A 12.5 kg battery pack, 260 mm wide, 165 deep and 303 high, is lowered by hand behind a quadcopter's frame, and this piece guides and carries its right end, as seen from the nose, outdoors, through landings, at 100 a year. With the datum on the pack's end face at mid-depth, level with the top of a 20 mm crossbar, the bar's axis runs across 2.5 mm ahead with an M5 hole 27.5 mm inboard, and the frame's deck lies 288 mm up with M5 screws 26.5 mm outboard and 30.1 ahead, and 29.9 outboard and 72.2 ahead. The pack's upright edges are rounded to 10 mm and its bottom edges bevelled by 4 mm. It has an M6 thread in its end, 30 mm behind and 260 mm up, and a groove 5 mm deep under its middle above the bar, while a cable outlet needs 15 mm of room round a point 91 mm ahead and 255 mm up.

The pack has to drop in easily, sit without rattle and hand its weight to the crossbar. That takes faces on four sides of one end, which a single bent sheet gives. I use 3 mm 5052-H32, because it bends at a radius of one thickness without cracking.

The web stands 0.5 mm off the pack's end. Two lips reach 24 mm round its front and rear faces, also with 0.5 mm play. The top of the rear lip is bent outward by 30° over 19 mm, so the pack finds its way in. A shelf 120 mm wide reaches 44 mm under the pack and lies on the crossbar, so the weight does not hang on the bend. Its bolt head hides in the pack's groove.

A flange at the top bolts to the deck. Two windows of 110 x 86 mm lighten the web, a 6.6 mm hole takes the pack's screw, and a round notch clears the cable.

The part in FreeCAD (millimetres):

```python
"""Right battery guide, right as seen from the nose. The origin lies on the web's inner face, 0.5 mm outboard of the pack's end face; x points outboard, y to the rear and z up."""

import math
import FreeCAD as App
import Part
from FreeCAD import Vector

ARM_Z = 520
MOTOR_X, MOTOR_Y = 775, 850
SWEEP = 41  # rear arm, from the x axis
REACH = 755  # from the hinge's face to the rotor
BEAM_H = 60
BEAM_Y = 45
CORNER_SCREWS = ((-35, 34), (-35, -34), (-60, 0))  # along and across the arm
PLATE_T = 3  # top and floor plates carry the arms' moment as a pair, with 2.6 kN in each
BATTERY = (260, 165, 303)
BATTERY_Y = 387.5
GUIDE_T, GUIDE_LIP, GUIDE_SHELF, GUIDE_FLANGE = 3, 21, 41, 32
BATTERY_SCREW_Y, BATTERY_SCREW_Z = 30, 525
LEG_HALF = 340
BAR_D = 20
BATTERY_BAR_Z = 255
UP = Vector(0, 0, 1)
DOWN = Vector(0, 0, -1)
RIGHT = Vector(1, 0, 0)
LEFT = Vector(-1, 0, 0)
BACK = Vector(0, 1, 0)


def sin(degrees):
    return math.sin(math.radians(degrees))


def cos(degrees):
    return math.cos(math.radians(degrees))


def flange(start, end, out, up, t, straight, angle=90):
    """Sheet bent at a radius of one thickness. start, end: where the bend begins on its inner face."""
    def bend(r, a):
        return start + out * (r * sin(a)) + up * (t - r * cos(a))

    inner, outer = bend(t, angle), bend(2 * t, angle)
    run = (out * cos(angle) + up * sin(angle)) * straight
    section = Part.Wire([
        Part.Arc(start, bend(t, angle / 2), inner).toShape(),
        Part.makeLine(inner, inner + run),
        Part.makeLine(inner + run, outer + run),
        Part.makeLine(outer + run, outer),
        Part.Arc(outer, bend(2 * t, angle / 2), bend(2 * t, 0)).toShape(),
        Part.makeLine(bend(2 * t, 0), start),
    ])
    return Part.Face(section).extrude(end - start)


DECK = ARM_Z + BEAM_H / 2
REAR_LEG = BEAM_Y + LEG_HALF


def at_arm(along, across):
    """A point in plan, along the right rear arm from its hinge's face and across toward the hinge pin."""
    x, y = along - REACH, -across
    return MOTOR_X + x * cos(SWEEP) - y * sin(SWEEP), MOTOR_Y + x * sin(SWEEP) + y * cos(SWEEP)


GUIDE_X, GUIDE_Z = BATTERY[0] / 2 + 0.5, BATTERY_BAR_Z + BAR_D / 2
GUIDE_HALF, GUIDE_H = BATTERY[1] / 2 + 0.5 - GUIDE_T, DECK + PLATE_T - GUIDE_Z
GUIDE_LIP_Z, GUIDE_SHELF_HALF, GUIDE_FLANGE_END, GUIDE_BOLT = (30, 220), 60, -22, 28
GUIDE_FLARE, GUIDE_FLARE_X = (19, 30), (-GUIDE_T - GUIDE_LIP, -2 * GUIDE_T)  # the rear lip's top is bent outward, so long and by this angle, to lead the pack in


def guide_web():
    """The flat web, with its windows and holes."""
    corners = [(-GUIDE_HALF, 2 * GUIDE_T), (GUIDE_HALF, 2 * GUIDE_T), (GUIDE_HALF, GUIDE_H - 40), (GUIDE_HALF - 50, GUIDE_H - GUIDE_T), (-GUIDE_HALF, GUIDE_H - GUIDE_T)]
    outline = Part.makePolygon([Vector(0, y, z) for y, z in corners + corners[:1]])
    web = Part.Face(outline).extrude(RIGHT * GUIDE_T)
    cuts = []
    for z in (72, 180):
        window = Part.makeBox(GUIDE_T, 110, 86, Vector(0, -110 / 2, z - 86 / 2))
        cuts.append(window.makeFillet(16, [e for e in window.Edges if e.BoundBox.XLength > GUIDE_T / 2]))
    cuts.append(Part.makeCylinder(3.3, GUIDE_T, Vector(0, BATTERY_SCREW_Y, BATTERY_SCREW_Z - GUIDE_Z), RIGHT))
    cuts.append(Part.makeCylinder(15, GUIDE_T, Vector(0, -GUIDE_HALF - 11, ARM_Z - GUIDE_Z), RIGHT))  # room for the cable liner
    return web.cut(cuts)


GUIDE_FLANGE_HOLES = [(x - GUIDE_X, y - BATTERY_Y) for x, y in (at_arm(*at) for at in CORNER_SCREWS[1:])]

flanges = []
for way in (-1, 1):
    flanges.append(flange(*[Vector(0, way * GUIDE_HALF, z) for z in GUIDE_LIP_Z], BACK * way, LEFT, GUIDE_T, GUIDE_LIP))
flanges.append(flange(*[Vector(x, GUIDE_HALF + 2 * GUIDE_T, GUIDE_LIP_Z[1]) for x in GUIDE_FLARE_X], UP, BACK, GUIDE_T, *GUIDE_FLARE))
flanges.append(flange(*[Vector(0, way * GUIDE_SHELF_HALF, 2 * GUIDE_T) for way in (-1, 1)], DOWN, LEFT, GUIDE_T, GUIDE_SHELF))
flanges.append(flange(*[Vector(GUIDE_T, y, GUIDE_H - GUIDE_T) for y in (-GUIDE_HALF, GUIDE_FLANGE_END)], UP, RIGHT, GUIDE_T, GUIDE_FLANGE))
part = guide_web().fuse(flanges).removeSplitter()

holes = [Vector(x, y, GUIDE_H) for x, y in GUIDE_FLANGE_HOLES] + [Vector(-GUIDE_BOLT, REAR_LEG - BATTERY_Y, 0)]
result = part.cut([Part.makeCylinder(5.5 / 2, GUIDE_T, point) for point in holes])
Part.show(result)
```
